This wall closes one side of a drive unit and ties covers and panel to its foot. x runs across from the unit's middle, y outward from the platform's centre, z up from the floor.

- Outer face: x 60. A 45 mm hub turns at y 354, z 151.
- Foot: clamped between z 26 and 29 by M8 bolts at (42.5, 304) and (42.5, 404), which carry the drive; 6 mm pins at (41, 329) and (41, 379).
- Gearbox nose: y 426, M8 at x 42.5, z 71.
- Covers: underside z 223, M8 at (42, 244.5) and (42, 269.5), screwed from above.
- Panel wing, 3 mm: outer face y = 276 − 0.35(z − 22) − 0.577(x − 60); M8 from outside at (x, z) 74.5, 197; 114, 148; 111, 80; 76, 45.
- A hood fills the same plane above y, z 298, 220; 329, 152; 362, 151; 362, 117; 429, 117.

The foot bolts' nuts, at z 59 (y 304) and z 56 (y 404), and the nose screw's nut plate, 24 mm high, are fitted from the side. So is a home switch on its bracket; it stands in the wall's plane, x 52 to 60, y 338 to 370, z 55 to 75. Make 450 a year.

Four neighbours meet this wall in four different planes, so I fold it from one 3 mm DC01 blank rather than join brackets.

Three tabs turn in by 90° and reach to x 32: a flange in the foot's clamp, a tab on the gearbox nose and one under the covers. An ear turns out by about 61° to lie flat behind the panel's wing. The tabs are folded first, the ear last.

Cover and wing screws come from outside with no room for a spanner behind, so six clinch nuts are pressed into 10.5 mm holes. The foot flange has 9 mm holes for the bolts and 6.4 mm holes that find the pins. Both its faces stay free of powder coat, since the drive's bolts clamp through it.

A low window, y 290 to 415 and z 48 to 82, gives access to the nuts and clears the home switch by 7 mm above and below. The shaft opening is 60 mm, 7.5 mm clear of the hub. The upper edge stops 1 mm short of the hood. There is a second window higher up.

CAD program (CadQuery, mm):

```python
"""Side plate right."""

import math
import cadquery as cq

SHAFT_R, SHAFT_Z = 354, 151
SHEET, BEND_R = 3, 3
FOLD = SHEET + BEND_R  # from a square corner to the start of its bend
CLEAR = {3: 3.4, 4: 4.5, 5: 5.5, 6: 6.6, 8: 9, 10: 10.2}
CLINCH_HOLE = 10.5
BOX_HALF = 72
BOX_HOLE_T, BOX_HOLE_Y, BOX_NOSE_DROP = 42.5, 50, 80
PAD_T = 10
FOOT_T = 10
SHIM_T = 6
FOOT_Z = PAD_T + FOOT_T
RAIL_T, RAIL_L = 41, 142
RAIL_PIN_Y = 25
RAIL_PIN_CLEAR = 6.4
FOOT_HOLES = [(s * BOX_HOLE_T, SHAFT_R + e * BOX_HOLE_Y) for s in (1, -1) for e in (-1, 1)]
RAIL_PINS = [(s * RAIL_T, SHAFT_R + e * RAIL_PIN_Y) for s in (1, -1) for e in (-1, 1)]
SIDE_T = 60
SIDE_Z = FOOT_Z + SHIM_T
TOP_Z = SHAFT_Z + BOX_HALF + SHEET
NOSE_R = SHAFT_R + BOX_HALF + SHEET
TAB_T = 32  # the tabs and the foot flange reach in to here
NOSE_TAB = (50, 83)
TOP_TAB = (233, 281)
TOP_SCREW_T, HOOD_SCREW_R, NECK_SCREW_R = 42, 269.5, 244.5
SHAFT_OPENING = 30
FLAP_R, FLAP_TIP, FLAP_Z, FLAP_HEEL = 298, (329, SHAFT_Z + 1), 117, 362
HIGH_WINDOW = [(246, 150, 6), (283, 150, 6), (283, 199, 4), (229, 199, 6)]
LOW_WINDOW = (290, 415, 48, 82)
WING_R, WING_Z, WING_LEAN, WING_SWEEP = 276, 22, 0.35, math.tan(math.radians(30))
WING_SCREWS = [(74.5, 197), (114, 148), (111, 80), (76, 45)]
EAR = [(86, 209, 6), (123, 160, 6), (123, 70, 6), (88, 33, 6)]  # the side plate's flange behind the wing


def outline(corners):
    """A sketch through corners (x, y) or (x, y, radius)."""
    points = [tuple(p[:2]) for p in corners]
    sketch = cq.Sketch().polygon(points + points[:1])
    for x, y, radius in (p for p in corners if len(p) > 2):
        sketch.reset().vertices(cq.selectors.NearestToPointSelector((x, y, 0))).fillet(radius)
    return sketch.reset()


def setback(degrees, radius=FOLD):
    return radius * math.tan(math.radians(abs(degrees)) / 2)


def bend(flat, start, end, degrees, thick=SHEET, radius=BEND_R):
    """A bend along an edge of the sheet that lies under the plane flat, to the right of start-end; positive folds it
    away from that face. Gives the bend and the next flat's plane: origin at the start, x along the bend, y away from it."""
    a, b, up = flat.toWorldCoords(start), flat.toWorldCoords(end), flat.zDir
    along = (b - a).normalized()
    away = up.cross(along)
    axis_y, turn = (-(radius + thick), -1) if degrees > 0 else (radius, 1)
    corner = (
        cq.Workplane(cq.Plane(a, along, away * -1))
        .rect((b - a).Length, -thick, centered=False)
        .revolve(abs(degrees), (0, axis_y), (turn, axis_y))
    )
    angle = math.radians(degrees)
    normal = up * math.cos(angle) + away * math.sin(angle)
    return corner, cq.Plane(a + up * axis_y - normal * axis_y, along, normal)


def on(plane, points):
    """Points in space (with a corner radius, if any) as corners of a sketch on that plane."""
    return [(*plane.toLocalCoords(cq.Vector(*p[:3])).toTuple()[:2], *p[3:]) for p in points]


def wing_point(t, z, depth=0):
    """The point across t at height z on a wing of the enclosure, or so deep under its face."""
    return (t, WING_R - WING_LEAN * (z - WING_Z) - WING_SWEEP * (t - SIDE_T) - depth / WING_NORMAL.y, z)


WING_NORMAL = cq.Vector(WING_SWEEP, 1, WING_LEAN).normalized()


def make_side_plate_right():
    face = cq.Plane((SIDE_T, 0, 0), (0, 1, 0), (1, 0, 0))
    ear_angle = math.degrees(math.acos(WING_NORMAL.x))
    back = lambda z: (wing_point(SIDE_T, z, SHEET)[1] + setback(ear_angle, BEND_R) * math.hypot(1, WING_LEAN), z)
    tab_z, foot_z, nose = TOP_Z - SHEET - FOLD, SIDE_Z + FOLD, NOSE_R - FOLD
    rail_from, rail_to = SHAFT_R - RAIL_L / 2, nose - SHEET
    reach = SIDE_T - FOLD - TAB_T
    plate = (
        cq.Workplane(face)
        .polyline([back(foot_z), (rail_to, foot_z), (nose, foot_z + SHEET), (nose, NOSE_TAB[1]), (nose - 2, NOSE_TAB[1]), (nose - 2, NOSE_TAB[1] + SHEET),
                   (NOSE_R, NOSE_TAB[1] + SHEET), (NOSE_R, FLAP_Z - 1), (FLAP_HEEL - 1, FLAP_Z - 1), (FLAP_HEEL - 1, SHAFT_Z),
                   (FLAP_TIP[0] - 1, FLAP_TIP[1]), (FLAP_R - 1, TOP_Z - FOLD), (FLAP_R - 3.5, TOP_Z),
                   (TOP_TAB[1] + SHEET, TOP_Z), (TOP_TAB[1] + SHEET, tab_z - 2), (TOP_TAB[1], tab_z - 2), (TOP_TAB[1], tab_z),
                   (TOP_TAB[0], tab_z), (TOP_TAB[0], tab_z - 2), (TOP_TAB[0] - SHEET, tab_z - 2), (TOP_TAB[0] - SHEET, TOP_Z), back(TOP_Z)])
        .close()
        .extrude(-SHEET)
        .moveTo(SHAFT_R, SHAFT_Z)
        .circle(SHAFT_OPENING)
        .cutBlind(-SHEET)
    )
    r0, r1, z0, z1 = LOW_WINDOW
    for window in (HIGH_WINDOW, [(r0, z0, 6), (r1, z0, 6), (r1, z1, 3), (r0, z1, 3)]):
        plate = plate.cut(cq.Workplane(face).placeSketch(outline(window)).extrude(-SHEET))
    # flange in the foot's stack, tab on the gearbox's nose, tab under the top covers
    stack = [(d, (t, r, SIDE_Z)) for d, holes in ((CLEAR[8], FOOT_HOLES), (RAIL_PIN_CLEAR, RAIL_PINS)) for t, r in holes if t > 0]
    for start, end, holes in (((rail_to, foot_z), (rail_from, foot_z), stack),
                              ((nose, NOSE_TAB[1]), (nose, NOSE_TAB[0]), [(CLEAR[8], (BOX_HOLE_T, NOSE_R, SHAFT_Z - BOX_NOSE_DROP))]),
                              ((TOP_TAB[0], tab_z), (TOP_TAB[1], tab_z), [(CLINCH_HOLE, (TOP_SCREW_T, r, TOP_Z)) for r in (HOOD_SCREW_R, NECK_SCREW_R)])):
        corner, tab = bend(face, start, end, 90)
        length = math.dist(start, end)
        flange = (
            cq.Workplane(tab)
            .placeSketch(outline([(0, 0), (length, 0), (length, reach, 2), (0, reach, 2)]))
            .extrude(-SHEET)
        )
        for d, at in holes:
            flange = flange.pushPoints(on(tab, [at])).circle(d / 2).cutBlind(-SHEET)
        plate = plate.union(corner).union(flange)
    # ear behind the panel's wing
    start, end = back(EAR[-1][1] + 2), back(EAR[0][1] + 1)
    corner, ear = bend(face, start, end, -ear_angle)
    flange = (
        cq.Workplane(ear)
        .placeSketch(outline([(0, 0), (math.dist(start, end), 0), *on(ear, [(*wing_point(t, z, SHEET), radius) for t, z, radius in EAR])]))
        .extrude(-SHEET)
        .pushPoints(on(ear, [wing_point(*at) for at in WING_SCREWS]))
        .circle(CLINCH_HOLE / 2)
        .cutBlind(-SHEET)
    )
    return plate.union(corner).union(flange)


result = make_side_plate_right()
```
